This plate closes the top of a wheeled control cabinet and carries a robot arm weighing 165 kg, which can also apply a tilting moment of 1500 N m when its shoulder drive peaks. With the cabinet's middle as datum, it lies on a welded steel frame 757 mm square with 1.5 mm panels outside it, and on two 40 mm wide beams along x at y = ±195; the arm's stand, 360 mm along x by 380, is centred at x = 164, with four M12 bolts at 290 × 310 and four screw heads, 24 mm across and 16 high, projecting below it on a 206 mm square. Sixty are needed a year.

The plate has to pass the arm's moment into the frame and cover the panels' upper edges. I cut it by laser from 8 mm mild steel, which welds directly to rails and beams. At 760 mm square it ends flush with the outside of the panels.

The stand reaches y = ±190 and the beams begin at ±175, so its edges bear over the beams with only the plate between. Pressure then goes straight into the beams, and the bolts pull on the plate only 20 mm beside them. The four 13.5 mm bolt holes lie at y = ±155, which leaves room for nuts beside the beams.

Four 30 mm holes clear the projecting screw heads by 3 mm all round, so the stand lies flat. The bolt holes are drilled after cutting.

The part in FreeCAD (millimetres):

```python
"""Top plate."""

import FreeCAD as App
import Part
from FreeCAD import Vector

CLEAR = {3: 3.4, 4: 4.5, 5: 5.5, 6: 6.6, 8: 9, 10: 11, 12: 13.5, 16: 17.5}
HEAD = {3: 5.5, 4: 7, 5: 8.5, 6: 10, 8: 13, 10: 16, 12: 18, 16: 24}


def corners(w, h):
    return [(w / 2, h / 2), (-w / 2, h / 2), (-w / 2, -h / 2), (w / 2, -h / 2)]


WAIST_X = 164  # axis 1 from the cabinet's middle
CABINET = 760
TOP_T = 8
STAND_HOLES = corners(290, 310)
FOOT_TAPS = corners(206, 206)


def round_holes(points, d):
    return [Part.makeCylinder(d / 2, TOP_T + 2, Vector(WAIST_X + x, y, -1)) for x, y in points]


def top_plate():
    plate = Part.makeBox(CABINET, CABINET, TOP_T, Vector(-CABINET / 2, -CABINET / 2, 0))
    plate = plate.makeFillet(2, [e for e in plate.Edges if abs(e.Length - TOP_T) < 1e-6])
    holes = round_holes(FOOT_TAPS, HEAD[16] + 6) + round_holes(STAND_HOLES, CLEAR[12])
    return plate.cut(holes)


result = top_plate()
Part.show(result)
```
